The starboard wing of a 3 m unmanned aeroplane needs its underside closed, from the nose seam to the trailing edge. Positions are millimetres outboard of the centreline, then aft of the root leading edge. The chord falls from 340 at 1.5 out to 263 at 1500 out, where the leading edge lies 49 forward; behind the nose the underside is flat. M5 bolts cross it at (50, 93), (50, 233), (376, 108) and (376, 198), 6 mm pegs at (360, 88) and (392, 208), cables at (376, 34), and a 10 x 24 plug at (45, 153). An aileron 66 deep occupies 937 to 1437 out. Its servo enters from below through a 48 x 58 space centred 1177 out and 64 ahead of the hinge line, on four 2.9 mm screws in a 61 x 44 pattern. Ribs inside carry 367 N of lift. Twenty a year, outdoors.

The skin is long and thin, with a tight curve at the nose and a flat behind it. Vacuum forming suits that: 1 mm ASA sheet is drawn over one mould, ends at 0.9 mm and is trimmed on a router. ASA withstands sunlight, and one mould is modest tooling for 20 a year.

Straight lines join root and tip, so the mould is easy to make and the ribs meet the skin without gaps.

The bolts and pegs get 8 mm holes. That leaves play for a formed part's tolerance. The clamping passes through the skin, which lies between the wood inside and the pod's seat or the boom's fairing outside; their broad faces spread it. The cable hole is 10 mm and the plug's window 14 x 28 mm. The aileron's cut-out runs from 935 to 1439 mm, 2 mm clear at each end. It and the servo's window have 3 mm corner radii, which the router leaves anyway and which keep cracks from starting.

The model, in build123d:

```python
"""Lower skin right.

The solid's x is to port, so the skin runs from -1.5 to -1500; y is aft from the root's trailing edge, so the root's leading edge is at -340;
z is up from the inner face of the flat. The stations below count from the aeroplane's nose, with the root's leading edge at 852.
"""

import math
from typing import NamedTuple
from build123d import *

def sin(a):
    return math.sin(math.radians(a))


def cos(a):
    return math.cos(math.radians(a))


def tan(a):
    return math.tan(math.radians(a))


def angle(rise, run):
    return math.degrees(math.atan2(rise, run))


SKIN = 0.9
BOND = 0.1  # glue line
SCREW_HOLE = 3.2
SIDES = (1, -1)  # port, starboard
HALF_SPAN, WING_Z, DIHEDRAL, ROOT_X = 1500, 247, 1.7, 1.5
ROOT_LE, ROOT_TE, TIP_LE, TIP_TE = 852, 1192, 803, 1066
NOSE_HEIGHT = 3.5  # the section, in per cent of the chord, after Clark Y
UPPER = [(0, NOSE_HEIGHT), (1.25, 5.4), (5, 7.7), (10, 9.3), (20, 10.9), (30, 11.2), (40, 10.9), (50, 10), (60, 8.6), (70, 6.7)]
LOWER = [(0, NOSE_HEIGHT), (1.25, 1.9), (5, 0.9), (10, 0.35), (20, 0)]
WING_FLOOR = SKIN + BOND
SWEEP = angle(ROOT_TE - TIP_TE, HALF_SPAN)
WEDGE = angle(UPPER[-1][1], (100 - UPPER[-1][0]) * cos(SWEEP)) / 2
WING_BOLTS, WING_PLUG = [(50, 945), (50, 1085)], (45, 1005)
PLUG_W, PLUG_L = 10, 24
WING_BOLT_WAY = 17
BOOM_LEAD_Y = 886
AILERON_IN, AILERON_OUT, AILERON_CHORD, AILERON_HORN = 937, 1437, 66, 1200
TRIM_R = 3  # router's radius in the skins' corners
BOOM_X = 376
BOOM_DROP = 15.5
BOOM_BOLTS = (960, 1050)
FAIRING_PEGS = [(16, 940), (-16, 1060)]
FIN_Y = 2122
FIN_TOP = 199
FIN_HINGE = 118
TAIL_T = 20
TAIL_Y = 2128
TAIL_HINGE = 115
ELEVATOR_HORN = -205
RUDDER_HORN = 122
SERVO_L = 40.4
SERVO_W = 20
SERVO_AXIS = 10.1
SERVO_MID = SERVO_L / 2 - SERVO_AXIS
ARM_FACE = 17.5
ARM_REACH = 28
BALL_STAND = 6
HORN_BACK = 15
HORN_REACH = 30
HORN_SEAT = 4.6
HORN_POST = 7
HORN_OFFSET = ARM_FACE - HORN_POST / 2  # from the servo's ears
SHORT_LINK = 71
LONG_LINK = 86
TRAY_T = 2
TRAY_WINDOW, TRAY_WINDOW_HALF = (-28, 20), 28
TRAY_SCREWS = [(x, s * 22) for x in (-35, 26) for s in SIDES]
HINGE_GAP = 1
END_GAP = 2
AILERON_DOWN, ELEVATOR_DOWN, RUDDER_OVER = (8, 0), -12, (0, -14)
LEG_Y = 256
BLOCK_HIGH = 52
TILLER_T = 8
TILLER_TOP = BLOCK_HIGH + 0.2 + TILLER_T


def post(d, z0, z1, mode=Mode.ADD):
    with Locations((0, 0, (z0 + z1) / 2)):
        Cylinder(d / 2, abs(z1 - z0), mode=mode)


def outline(points, mode=Mode.ADD):
    turning = sum(a[0] * b[1] - a[1] * b[0] for a, b in zip(points, [*points[1:], points[0]]))
    Polygon(*(points if turning > 0 else points[::-1]), align=None, mode=mode)


def facing(point, normal, x_dir=None):
    return Plane(point, x_dir, normal).location if x_dir else Plane(point, z_dir=normal).location


def spot(frame, *xyz):
    return (frame * Pos(*xyz)).position


FLIP = Rot(0, 180, 0)


def wing_frame(s):
    return Pos(0, 0, WING_Z) * Rot(0, -s * DIHEDRAL, 0)


def trailing(x):
    return ROOT_TE + (TIP_TE - ROOT_TE) * abs(x) / HALF_SPAN


def inner_chord(x):
    return trailing(x) - (ROOT_LE + (TIP_LE - ROOT_LE) * abs(x) / HALF_SPAN) - SKIN


def foil_points(x, table, out=0):
    """(y, z) along the inside of a skin, from the nose to where it runs straight; out moves them outward."""
    unit, up = inner_chord(x) / 100, 1 if table is UPPER else -1
    points = [Vector(trailing(x) - (100 - t) * unit, WING_FLOOR + h * unit) for t, h in table]
    curve = foil_curve(points, x, table)
    normals = [Vector(-1, NOSE_HEIGHT / 100), *(curve.tangent_at(p).rotate(Axis.Z, 90 * up) for p in points[1:])]
    return [tuple(p + n * out)[:2] for p, n in zip(points, normals)]


def foil_curve(points, x, table, place=Vector):
    """The spline through a section's points, square to the chord at the nose and tangent to the straight behind."""
    chord, (t, h), up = inner_chord(x), table[-1], 1 if table is UPPER else -1
    ways = [Vector(NOSE_HEIGHT / 100, 1) * (0.16 * up * chord), Vector(1, -h / (100 - t)) * (2 * chord * math.sqrt(t / 100))]
    return Edge.make_spline([place(Vector(p)) for p in points], [place(w) - place(Vector()) for w in ways],
                            parameters=[math.sqrt(t / 100) for t, _ in table], scale=False)


def skin_plane(s, table):
    """The plane on which a skin lies: the upper one on its two seams, the lower one on its flat."""
    rise = NOSE_HEIGHT / 100 * (table is UPPER)
    return Plane((0, ROOT_TE, WING_FLOOR), (1, 0, -s * rise * tan(SWEEP)), (s * rise * tan(SWEEP), rise, 1))


def skin_line(x, table, out):
    """One face of a skin at x, in its plane's coordinates: its curved part, and its trailing point."""
    plane, up = skin_plane(math.copysign(1, x), table), 1 if table is UPPER else -1

    def place(p):
        local = plane.to_local_coords(Vector(x, p.X, p.Y))
        return Vector(x, local.Y, local.Z)

    end = place(Vector(trailing(x), WING_FLOOR)) + Vector(0, 0, up * out / cos(2 * WEDGE * (up > 0)))
    return foil_curve(foil_points(x, table, out), x, table, place), end


def skin_section(x, table):
    (inner, inner_end), (outer, outer_end) = skin_line(x, table, 0), skin_line(x, table, SKIN)
    corners = [inner @ 1, inner_end, outer_end, outer @ 1]
    return Wire([inner, *(Edge.make_line(a, b) for a, b in zip(corners, corners[1:])), outer, Edge.make_line(outer @ 0, inner @ 0)])


def aileron_face(s, x):
    """On the wing's underside below the hinge: x along the hinge, z into the wing."""
    return Pos(s * x, trailing(x) - AILERON_CHORD * cos(WEDGE) / cos(SWEEP), 0) * Rot(0, 0, -s * SWEEP)


AILERON_RISE = WING_FLOOR + AILERON_CHORD * sin(WEDGE)


def aileron_axis(s, x):
    return aileron_face(s, x) * Pos(0, 0, AILERON_RISE) * Rot(-WEDGE, 0, 0)


def skin_cuts(s, table):
    """What the router takes out of a skin, seen square to its plane."""
    plane, up = skin_plane(s, table), 1 if table is UPPER else -1

    def flat(point):
        return tuple(plane.to_local_coords(Vector(point)))[:2]

    def flat_on_wing(x, y):
        return flat((s * x, y, inner_chord(x) * 0.1 * (y < 1000) + 24 * (y >= 1000) if up > 0 else 0))

    with BuildSketch() as cuts:
        ends = (AILERON_IN - END_GAP, AILERON_OUT + END_GAP)
        front = [(s * x, flat(spot(aileron_axis(s, x), 0, -HINGE_GAP, up * AILERON_RISE))[1]) for x in ends]
        outline([*front, *((x, y + AILERON_CHORD + 30) for x, y in front[::-1])])
        fillet(cuts.vertices(), TRIM_R)
        rounds = [(at, WING_BOLT_WAY if up > 0 else 8) for at in WING_BOLTS]
        if up < 0:
            rounds += [((BOOM_X, y), 8) for y in BOOM_BOLTS] + [((BOOM_X, BOOM_LEAD_Y), 10)] + [((BOOM_X + s * x, y), 8) for x, y in FAIRING_PEGS]
            tray = wing_frame(s).inverse() * LINKAGES[s < 0].tray
            with BuildSketch() as window:
                outline([flat(spot(tray, x, y, 0)) for x, y in zip(TRAY_WINDOW + TRAY_WINDOW[::-1], (-TRAY_WINDOW_HALF - 1,) * 2 + (TRAY_WINDOW_HALF + 1,) * 2)])
                fillet(window.vertices(), TRIM_R)
            with Locations(*[flat(spot(tray, x, y, 0)) for x, y in TRAY_SCREWS]):
                Circle(SCREW_HOLE / 2)
            with Locations(flat_on_wing(*WING_PLUG)):
                RectangleRounded(PLUG_W + 4, PLUG_L + 4, TRIM_R)
        for at, d in rounds:
            with Locations(flat_on_wing(*at)):
                Circle(d / 2)
    return cuts.sketch


def boom_frame(s):
    return wing_frame(s) * Pos(s * BOOM_X, 0, -BOOM_DROP)


def fin_frame(s):
    """On the boom's axis at the fin's leading edge, upright."""
    return Pos(spot(boom_frame(s), 0, FIN_Y, 0))


TAILPLANE = Pos(0, TAIL_Y, fin_frame(1).position.Z + FIN_TOP + TAIL_T / 2)


class Linkage(NamedTuple):
    """A servo, its rod and what it turns. face lies under the hinge: x along it, y aft, z inward; hand is the way of the servo's shaft."""
    name: str
    face: Location
    hand: int
    rise: float
    tilt: float
    length: float
    pose: float = 0
    pin: tuple = (HORN_BACK, -HORN_REACH)
    depth: float = SERVO_W / 2 - TRAY_T

    def axis(self, turn=0):
        return self.face * Pos(0, 0, self.rise) * Rot(-self.tilt - turn, 0, 0)

    def pin_at(self, turn):
        p = spot(self.face.inverse() * self.axis(turn), 0, *self.pin)
        return Vector(p.Y, p.Z)

    @property
    def shaft(self):
        pin = self.pin_at(0)
        return Vector(pin.X - math.sqrt(self.length**2 - (pin.Y - self.depth + ARM_REACH) ** 2), self.depth)

    @property
    def arm_tip(self):
        span = self.pin_at(self.pose) - self.shaft
        opening = math.degrees(math.acos((ARM_REACH**2 + span.length**2 - self.length**2) / (2 * ARM_REACH * span.length)))
        return self.shaft + span.normalized().rotate(Axis.Z, -opening) * ARM_REACH

    def seated(self, point, stand, toward):
        """A place stand out from the servo's ears, with z along its shaft."""
        return self.face * facing((self.hand * (stand - HORN_OFFSET), point.X, point.Y), (self.hand, 0, 0), (0, toward.X, toward.Y))

    @property
    def servo(self):
        return self.seated(self.shaft, 0, Vector(-1, 0))

    @property
    def output(self):
        return self.seated(self.shaft, 0, self.arm_tip - self.shaft)

    @property
    def balls(self):
        ends = (self.arm_tip, self.pin_at(self.pose))
        return [self.seated(a, ARM_FACE + BALL_STAND, b - a) for a, b in (ends, ends[::-1])]

    @property
    def tray(self):
        return self.face * Pos(-self.hand * HORN_OFFSET, self.shaft.X + SERVO_MID, 0) * Rot(0, 0, 90 - 90 * self.hand)

    @property
    def surface(self):
        return self.axis(self.pose) * Rot(0, 90 - 90 * self.hand, 0)

    @property
    def horn(self):
        return self.axis(self.pose) * Pos(0, HORN_BACK, -HORN_SEAT) * FLIP

    @property
    def backing(self):
        return self.axis(self.pose) * Pos(0, HORN_BACK, HORN_SEAT)


LINKAGES = [
    *(Linkage(f"{side} aileron", wing_frame(s) * aileron_face(s, AILERON_HORN), s, AILERON_RISE, WEDGE, LONG_LINK, down)
      for side, s, down in zip(("left", "right"), SIDES, AILERON_DOWN)),
    Linkage("elevator", TAILPLANE * Pos(ELEVATOR_HORN, TAIL_HINGE, -TAIL_T / 2), 1, TAIL_T / 2, 0, SHORT_LINK, ELEVATOR_DOWN),
    *(Linkage(f"{side} rudder", fin_frame(s) * facing((s * TAIL_T / 2, FIN_HINGE, RUDDER_HORN), (-s, 0, 0), (0, 0, s)), s, TAIL_T / 2, 0, SHORT_LINK, over)
      for side, s, over in zip(("left", "right"), SIDES, RUDDER_OVER)),
    Linkage("steering", facing((0, LEG_Y, TILLER_TOP - HORN_POST / 2), (-1, 0, 0), (0, 0, 1)), 1, 0, 0, SHORT_LINK, 0, (0, -ARM_REACH), 0),
]


def pin(d, z0, z1):
    with BuildPart() as part:
        post(d, z0, z1)
        chamfer(part.edges().filter_by(GeomType.CIRCLE), d / 10)
    return part.part


s = -1
table = LOWER

with BuildPart() as skin:
    add(Solid.make_loft([skin_section(s * x, table) for x in (ROOT_X, HALF_SPAN)], ruled=True))
    extrude(skin_cuts(s, table), 50, both=True, mode=Mode.SUBTRACT)

result = skin.part
```
